- Closes the rear end of an air bellows on a therapy glove and lets the air in.
- Datum: the rear face of the ABS block that holds the bellows; distances run forward into it.
- Block: a recess 13.7 mm across and 1.2 mm deep, then a 12.6 mm bore.
- Bellows' neck: TPU, 11.3 mm bore, 0.35 mm wall, starting at 1.4 mm. The folds begin at 12 mm and must stay free.
- Air tube: polyurethane, 5 mm outside, 3 mm bore, arriving from behind on the same axis.
- Air from -50 to +110 kPa. The bellows pushes rearward with up to 17.4 N.
- It must stay airtight for the life of the glove, with no room for a clamp round the neck.
- 150,000 a year.

With no room for a clamp, the neck has to seal on its inside. The body is 11.5 mm across, growing to 11.7 mm at the flange, so it stretches the 11.3 mm neck by 0.2 to 0.4 mm and holds it close while a solvent bonds the two. ABS suits that bond and the one to the block.

The neck touches 7.9 mm of the body, some 290 mm²; beyond that the nose tapers to less than the neck's bore. Even the full 17.4 N loads that bond with only 0.06 MPa. The spread neck measures up to 12.4 mm and clears the 12.6 mm bore. The body ends 10 mm in, short of the folds.

A flange, 13.5 x 1.2 mm, fills the recess and is glued there. Behind it a 6 mm hose tail, 3.4 mm thick with a 3.7 mm ridge, grips the tube. Its 1.4 mm bore leaves a 1 mm wall. A tail that ends square at 3.3 mm across is 0.3 mm wider than the tube's bore, and the tube butts against it. So the last 1 mm tapers to 2.8 mm, which enters the bore with 0.1 mm to spare a side and still has a 0.7 mm wall.

The body is hollow with walls of 1.2 to 1.4 mm, thinning to 0.9 mm at the nose, so that it does not sink away from the neck as it cools. It is injection moulded, parted round the flange, with two slides for the hose tail: its ridge stands out 0.15 mm a side and would not draw straight out. The slides must leave no flash across the ridge, where the tube seals.

The model, in FreeCAD:

```python
"""Root stopper."""

import FreeCAD as App
import Part
from FreeCAD import Vector

STOPPER_D = 11.5
STOPPER_L = 10
STOPPER_WALL = 1.2
STOPPER_FLANGE = (13.5, 1.2)
LEAD_IN = 0.3
TUBE = (5, 3)
BARB_L, BARB_GRIP, BARB_RIDGE, BARB_WALL = 6, 0.2, 0.15, 0.8  # hose tails
BARB_LEAD, BARB_TIP = 1, 0.1  # the taper at a tail's end: its length, and its play in the tube's bore, a side


def turned(points):
    """A body of revolution about z from (radius, z) points."""
    profile = Part.makePolygon([Vector(r, 0, z) for r, z in points + points[:1]])
    return Part.Face(profile).revolve(Vector(0, 0, 0), Vector(0, 0, 1), 360)


def barb(tube):
    """A hose tail along z for that tube, without its bore."""
    r = tube[1] / 2 + BARB_GRIP
    return turned([(0, 0), (r, 0), (r, BARB_L - 3.4), (r + BARB_RIDGE, BARB_L - 3), (r - 0.05, BARB_L - BARB_LEAD), (tube[1] / 2 - BARB_TIP, BARB_L), (0, BARB_L)])


def barb_bore(tube):
    return tube[1] - 2 * BARB_WALL


def stopper_hollow():
    return turned([(0, STOPPER_WALL + 0.2), (STOPPER_D / 2 - STOPPER_WALL - 0.15, STOPPER_WALL + 0.2), (STOPPER_D / 2 - STOPPER_WALL, STOPPER_L), (0, STOPPER_L)])


def make_tip_stopper():
    """The stopper without its hose tail. z runs from the rear face of its flange, which is bonded into the block, into the bellows' neck."""
    r, (flange, thick) = STOPPER_D / 2, STOPPER_FLANGE
    stopper = turned([(0, 0), (flange / 2, 0), (flange / 2, thick), (r + 0.09, thick), (r, STOPPER_L - 1), (r - LEAD_IN, STOPPER_L), (0, STOPPER_L)])
    return stopper.cut(stopper_hollow())


tail = barb(TUBE).rotated(Vector(0, 0, 0), Vector(1, 0, 0), 180)
stopper = make_tip_stopper().fuse(tail)
stopper = stopper.cut(Part.makeCylinder(barb_bore(TUBE) / 2, BARB_L + 3, Vector(0, 0, -BARB_L)))

result = stopper.removeSplitter()
Part.show(result)
```
